- Cools four motor driver chips on a mower's main board, inside a sealed box with still air.
- Datum: the middle of the chip group, on the board's top face.
- Chips: 15.9 x 11, 3.5 high, at x ±13.5, y ±28. Each loses 1.5 W through its top.
- Each chip carries a 1 mm thermal pad, to be squeezed to 0.85.
- The board has four 3.2 mm holes at x ±33.5, y ±32, reached from below, with 0.5 mm insulating washers on top.
- Room: 90 along x, 100 along y, 40 high.
- The board mustn't bend and the chips mustn't carry the weight when the mower bumps.
- 30,000 a year.

Six watts into still air call for area. An extruded section in 6063 gives it for little tooling: it is sawn to 88 mm, and four M3 holes are drilled and tapped.

The section is 74 mm wide and 26 high, with eleven fins on a 4 mm base. The fins are 18 mm tall and taper from 2 to 1.2 mm. They and the base give 0.04 m², so at 5 W/m²K the sink runs 6 / (0.04 × 5) = 30 K above the air in the box.

Two feet run along the edges and stand on the washers. They put the base 4.35 mm above the board, which leaves 0.85 over the chips, so the feet set the pads' squeeze and carry the weight. M3 screws from below find 7.8 mm of metal in each foot.

CAD program (CadQuery, mm):

```python
"""Heat sink. The origin is in the middle of the chip group, on top of the washers: z = 0 lies 0.5 above the board."""

import cadquery as cq

BRIDGE_CHIP = (15.9, 11, 3.5)
GAP_SQUEEZED = 0.85
SINK = (74, 88, 26)
SINK_FOOT = 7
SINK_FINS = 11
SINK_SCREWS = 64
NYLON_WASHER = 0.5


def sink_section():
    """(x, z) corners of the heat sink's extrusion: two feet, the base over the chips, and the fins; the feet stand on z = 0."""
    half, under, pitch = SINK[0] / 2, BRIDGE_CHIP[2] + GAP_SQUEEZED - NYLON_WASHER, (SINK[0] - 2 * SINK_FOOT - 4) / (SINK_FINS - 1)
    top = under + 4
    fins = [((k - (SINK_FINS - 1) / 2) * pitch + u, z) for k in range(SINK_FINS) for u, z in ((-1, top), (-0.6, SINK[2]), (0.6, SINK[2]), (1, top))]
    return [(SINK_FOOT - half, under), (SINK_FOOT - half, 0), (-half, 0), (-half, top), *fins, (half, top), (half, 0), (half - SINK_FOOT, 0), (half - SINK_FOOT, under)]


sink = (
    cq.Workplane("XZ")
    .polyline(sink_section())
    .close()
    .extrude(SINK[1] / 2, both=True)
    .copyWorkplane(cq.Workplane("XY"))
    .rarray(SINK[0] - SINK_FOOT, SINK_SCREWS, 2, 2)
    .circle(1.5)  # M3
    .cutThruAll()
)

result = sink
```
